This member takes the whole lift of an underwater vehicle from its lifting socket into two posts. Take the lift axis as x = 0, with x aft, and the tops of the posts as z = 0.

- Posts: box tube, 40 mm fore and aft by 60 mm across, centred at x = -130 and x = 170.
- Socket: a solid round shank of 60 mm, 67 mm long, hangs down on the lift axis under a shoulder.
- Two float rings cross over it: 32 mm tubes running athwart, at x = -250 and x = 165, with centres at z = 64. They are to be joined to it as well.
- A pressure sphere, 450 mm across, lies below the fore end, centred at x = -380, z = -193.

The hook pulls 7.8 kN at z = 651, up to 15 degrees off plumb in any direction. All joints are welded. Sea water gets everywhere, so nothing may stay trapped. Six a year.

A hook leaning fore or aft bends this member, and one leaning sideways twists it, so I want a closed section: 6061 box tube, 80 wide, 60 high, 5 thick. The width leaves 10 mm beside each post for the weld.

The upright pull gives at most 7,530 x 130 x 170 / 300 = 555 N m between the posts. The 2.0 kN sideways pull, 621 mm above the beam's middle, adds up to 711 N m. Over 22.9 cm3 that is 55 MPa, if the welded-in shank counts as filling its hole. Beside welds the alloy yields at about 110.

That is why the 60.3 mm hole goes through both walls: the shank is welded at top and bottom, and its tilt becomes a couple between them. Two saddles, 12 mm deep, seat the float rings. The fore one is cut short: the tube ends 4 mm past that ring's centre, which leaves 5 mm to the sphere. The tube is sawn and notched, and its open ends drain it.

The model, in build123d:

```python
"""Lift beam.

The solid starts at the middle of its fore end: x runs aft, y up and z to port.
The places below count from the vehicle's datum: there the lift axis is at x = 15, and the tops of the posts are at z = 721.
"""

from collections import namedtuple
from math import cos, radians, tan
from build123d import *

Round = namedtuple("Round", "d wall")
Square = namedtuple("Square", "w h wall")
RING_TUBE = Round(32, 3)
BEAM_BOX = Square(60, 80, 5)
RING_Y = 455
RING_Z = 785
RING_BEND_R = 90
TOWER_X, BEAM_Z = (-115, 185), 751
FORE_RING = [(-980, 0), (-980, RING_Y, 140), (-365, RING_Y, RING_BEND_R), (-235, 280, RING_BEND_R), (-235, 0)]
AFT_RING = [(180, 0), (180, 230, RING_BEND_R), (370, RING_Y, RING_BEND_R), (920, RING_Y, RING_BEND_R), (920, 0)]
LIFT_X = 15
SOCKET_SHANK_R = 30
Member = namedtuple("Member", "section path notches back on_edge", defaults=((), (0, 0), False))
ACROSS = (0, 1, 0)
SQUARE = (0, 0, 1)


def way(a, b):
    return (Vector(*b[:2]) - Vector(*a[:2])).normalized()


LIFT_BEAM = Member(BEAM_BOX, [(FORE_RING[-1][0] - 4, BEAM_Z), (TOWER_X[1] + 35, BEAM_Z)],
                   [((x, RING_Z), SQUARE, RING_TUBE.d) for x in (FORE_RING[-1][0], AFT_RING[0][0])]
                   + [((LIFT_X, BEAM_Z), ACROSS, 2 * SOCKET_SHANK_R + 0.3)])


def facing(origin, normal, x=None):
    return Plane(origin=origin, x_dir=x, z_dir=normal)


def seat(member):
    """Where a member lies in its jig."""
    return Location(facing(member.path[0][:2], SQUARE, way(*member.path[:2])))


def centre_line(member):
    """A member's straights (two points) and bends (three points), in its own coordinates."""
    own = Plane(seat(member))
    points = [own.to_local_coords(Vector(*p[:2])) for p in member.path]
    here, runs = Vector(member.back[0], 0), []
    for before, corner, after, (_, _, radius) in zip(points, points[1:], points[2:], member.path[1:]):
        come, go = (corner - before).normalized(), (after - corner).normalized()
        half = radians(come.get_angle(go)) / 2
        start, end = corner - come * radius * tan(half), corner + go * radius * tan(half)
        if (start - here).length > 0.01:
            runs.append((here, start))
        runs.append((start, corner + (go - come).normalized() * radius * (1 / cos(half) - 1), end))
        here = end
    return runs + [(here, points[-1] - (points[-1] - points[-2]).normalized() * member.back[1])]


NOTCH_L, VENT_D, VENT_MARGIN, BOX_CORNER = 150, 5, 9, 6


def notches(member):
    """A member's notches (centre, direction, diameter), in its own coordinates."""
    own = Plane(seat(member))
    return [(own.to_local_coords(Vector(*at)), own.to_local_coords(own.origin + Vector(direction)), d) for at, direction, d in member.notches]


def vents(member):
    """Cross holes that flood and drain a closed member, at both ends of each straight, clear of welds and bends. This beam's ends are open, so it gets none."""
    runs, found = centre_line(member), []

    def margin(end, along):
        if end not in (runs[0][0], runs[-1][-1]):
            return member.section[0] + VENT_D
        beside = [(d / 2 + VENT_MARGIN) / along.cross(direction).length - (end - at).length for at, direction, d in notches(member) if (end - at).length < d / 2]
        return round(max(beside, default=VENT_MARGIN))

    for start, end in (run for run in runs if len(run) == 2):
        along = (end - start).normalized()
        level = abs((seat(member) * Pos(along)).position.Y - member.path[0][1]) < 0.01
        direction = Vector(SQUARE).cross(along) if member.on_edge and level else Vector(SQUARE)
        first, last = margin(start, along), (end - start).length - margin(end, along)
        spots = [first, last] if last - first > 2 * VENT_D else [first] * (first <= last)
        found += [(start + along * spot, direction, VENT_D) for spot in spots]
    return found


member = LIFT_BEAM
closed = False

section = member.section
with BuildPart() as part:
    with BuildLine() as path:
        for run in centre_line(member):
            Line(*run) if len(run) == 2 else ThreePointArc(*run)
    with BuildSketch(Plane.YZ.offset(member.back[0])):
        if isinstance(section, Round):
            with Locations(Rot(0, 0, 20)):
                Circle(section.d / 2)
                Circle(section.d / 2 - section.wall, mode=Mode.SUBTRACT)
        else:
            RectangleRounded(section.w, section.h, BOX_CORNER)
            RectangleRounded(section.w - 2 * section.wall, section.h - 2 * section.wall, BOX_CORNER - section.wall, mode=Mode.SUBTRACT)
    sweep(path=path.wire())
    for at, direction, d in notches(member) + vents(member) * closed:
        with Locations(facing(at, direction)):
            Cylinder(d / 2, NOTCH_L, mode=Mode.SUBTRACT)

result = part.part
```
